Needed: 96 a year of a part that joins a crank journal to a shaft in a sculpture's drive. Both end in squares of 4.47 mm across flats, cut on 6 mm rounds, and their faces stand 1 mm apart. The journal offers 7 mm of square, the shaft 16 mm, and the part must be able to slide back onto the shaft until the journal is free. Up to 4.5 N m passes through at 15 rpm, in slow beats that would make a loose joint click. The bearing's face is 8 mm back from the journal's end. A hex key reaches the joint from one side only.

The torque goes through the shape, not through friction: a 4.5 mm square is broached right through, and each end grips 7 mm. At 4.5 N m the flats bear about 145 MPa, roughly a third of what 7075-T6 yields at. Total length is 7 + 1 + 7 = 15 mm, which leaves about 1 mm to the bearing and lets the whole coupling sit on the shaft's square.

A square needs play to slide, and play would click. Two M4 set screws, 4 mm from the ends, press one on each shaft, take up the play and keep the coupling in place. They are on the same side, for the one-sided key.

The 14 mm outside diameter gives those screws 4.75 mm of thread. The piece is turned and parted from bar, and both mouths are countersunk to guide the squares.

The part in CadQuery (millimetres):

```python
"""Coupling. Its square bore carries the torque; the set screws only take up the play and keep it in place."""

import cadquery as cq

LEAD = 0.3  # lead-in chamfer
M4 = 4
SHAFT_SQUARE = 4.5
COUPLING_D = 14
COUPLING_L = 15
COUPLING_SCREW = 3.5


def both_ends(length):
    """Places on the two end faces of a piece that stands on z = 0, each with its z axis into the metal."""
    return cq.Location(), cq.Location((0, 0, length), (180, 0, 0))


def countersink(part, mouth, *places):
    """Sinks a mouth of 90 degrees into the part."""
    cone = cq.Solid.makeCone(mouth / 2, 0, mouth / 2)
    for place in places:
        part = part.cut(cq.Workplane(obj=cone.moved(place)))
    return part


coupling = (
    cq.Workplane("XY")
    .circle(COUPLING_D / 2)
    .extrude(COUPLING_L)
    .edges("%CIRCLE")
    .chamfer(LEAD)
    .cut(cq.Workplane("XY").rect(SHAFT_SQUARE, SHAFT_SQUARE).extrude(COUPLING_L))
)
coupling = countersink(coupling, SHAFT_SQUARE + 2 * LEAD, *both_ends(COUPLING_L))

screw_holes = (
    cq.Workplane("YZ")
    .pushPoints([(0, COUPLING_L / 2 + way * COUPLING_SCREW) for way in (-1, 1)])
    .circle(M4 / 2)
    .extrude(COUPLING_D)
)

result = coupling.cut(screw_holes)
```
